It closes the pan gearbox of an outdoor pan-tilt unit and carries a cable gland and a limit switch. Datum: x outward from the cover's gasket face; y 0 and z 0 at the pan axis and the gearbox's underside. The pan axis is at x −23. All in mm.

- Gearbox face: x −0.4, behind a gasket squeezed to 0.4; y ±21.6, z 0 to 46; M2.5 threads at y ±18.8, z 2.8 and 43.2.
- Opening: y ±19, z 6.5 to 42, R6.5; below z 13.7 only 3.3 deep, to x −3.7, except between y −16 and −4.
- Gland: M12 × 1.5, 5 of thread, at y −10.5, z 14.7.
- Switch: its mounting face stands 17.5 from the pan axis; M2 × 5 screws through 1.5 ears at y ±8, z 34.2.
- A gear wheel of 18.5 radius turns at z 22.1 to 27.1.
- Only cable pull loads it. IP66.
- 300 a year.

Two things want thickness, the gland's thread and the switch's position, while the rest can be thin. So the cover is a 2 mm plate with steps on its inside, milled from 6061-T6.

The first step is a spigot 3.2 mm deep that fills the opening with 0.15 mm of play. Together with the plate it gives 5.2 mm, enough for the gland's 5 mm of thread. It stops 0.5 mm short of the opening's shallow floor and 1.3 mm from the wheel's rim.

The second step is a pad that reaches 5.5 mm in, which puts the switch's face exactly 17.5 mm from the pan axis. It begins above z 28.6, so it clears the wheel. The switch's M2 threads are 4.2 mm deep, and their holes end 1.6 mm below the outside, so they add no leak. Four 2.9 mm holes take the cover's screws.

The model, in FreeCAD:

```python
"""Side cover. Closes the pan gear pocket; it carries the cable gland and the pan limit switch."""

import FreeCAD as App
import Part
from FreeCAD import Vector

X = Vector(1, 0, 0)
BOTH = (-1, 1)
CORNERS = [(a, b) for a in BOTH for b in BOTH]
QUARTER = 6.35  # 1/4-20 UNC
GLAND_THREAD = 12  # M12 x 1.5
PITCH = {2: 0.4, 2.5: 0.45, 3: 0.5, 4: 0.7, 5: 0.8, QUARTER: 1.27, GLAND_THREAD: 1.5}
TAP_DRILL = {2: 1.6, 2.5: 2.05, 3: 2.5, 4: 3.3, 5: 4.2, QUARTER: 5.1, GLAND_THREAD: 10.5}
CLEARANCE = {2: 2.2, 2.5: 2.9, 3: 3.4, 5: 5.2, QUARTER: 6.7}
CHIP_ROOM = 3  # pitches drilled under a blind thread
SPIGOT_PLAY = 0.15  # a side
BASE_REAR = 21.6
HALF_DEPTH = BASE_REAR
PAN_H = 46
PAN_WORM_Z = 24.6
POCKET_Y = 19
POCKET_R = 6.5
PAN_CEILING = 42
MOUTH_FLOOR = 6.5
SCREW_Y = 18.8  # cover screws
COVER_SCREWS = [(a * SCREW_Y, PAN_H / 2 + b * 20.2) for a, b in CORNERS]
COVER_T, COVER_GLAND = 2, (-10.5, 14.7)
COVER_SPIGOT, COVER_PAD, PAD_FOOT = 3.2, 5.5, 28.6
SWITCH_Z = 5.1
SWITCH_SCREW = (8, 4.5)
SWITCH_THREAD = 4.2
COVER_SENSOR_HOLES = [(-COVER_PAD, a * SWITCH_SCREW[0], PAN_WORM_Z + SWITCH_Z + SWITCH_SCREW[1]) for a in BOTH]

PAN_SECTION = (-HALF_DEPTH, HALF_DEPTH, 0, PAN_H)
PAN_MOUTH = (-POCKET_Y, POCKET_Y, MOUTH_FLOOR, PAN_CEILING, POCKET_R)
COVER_PAD_PLAN = (-POCKET_Y, POCKET_Y, PAD_FOOT, PAN_CEILING, POCKET_R)


def pad(start, end, u0, u1, v0, v1, r=0, grow=0):
    """A block between two X coordinates, with round corners, grown on all sides."""
    length = end - start
    block = Part.makeBox(length, u1 - u0 + 2 * grow, v1 - v0 + 2 * grow, Vector(start, u0 - grow, v0 - grow))
    if r:
        block = block.makeFillet(r + grow, [e for e in block.Edges if e.BoundBox.XLength > length / 2])
    return block


def holes(points, way, d, depth):
    return [Part.makeCylinder(d / 2, depth, Vector(*p), way) for p in points]


def tapped(points, d, depth):
    """Cutters for blind threads that run along +X from each point."""
    core, bottom = TAP_DRILL[d], depth + CHIP_ROOM * PITCH[d]
    profile = [
        (0, 0),
        (0, d / 2),
        (depth, d / 2),
        (depth, core / 2),
        (bottom, core / 2),
        (bottom + 0.3 * core, 0),
        (0, 0),
    ]
    face = Part.Face(Part.makePolygon([Vector(x, radius, 0) for x, radius in profile]))
    cutter = face.revolve(Vector(0, 0, 0), X, 360)
    return [cutter.translated(Vector(*p)) for p in points]


cover = pad(0, COVER_T, *PAN_SECTION)
cover = cover.fuse(pad(-COVER_SPIGOT, 0, *PAN_MOUTH, -SPIGOT_PLAY))
cover = cover.fuse(pad(-COVER_PAD, -COVER_SPIGOT, *COVER_PAD_PLAN, -SPIGOT_PLAY)).removeSplitter()

cutters = holes([(0, y, z) for y, z in COVER_SCREWS], X, CLEARANCE[2.5], COVER_T)
cutters += holes([(COVER_T, *COVER_GLAND)], -X, GLAND_THREAD, COVER_T + COVER_SPIGOT)
cutters += tapped(COVER_SENSOR_HOLES, 2, SWITCH_THREAD)
for cutter in cutters:
    cover = cover.cut(cutter)

result = cover
Part.show(result)
```
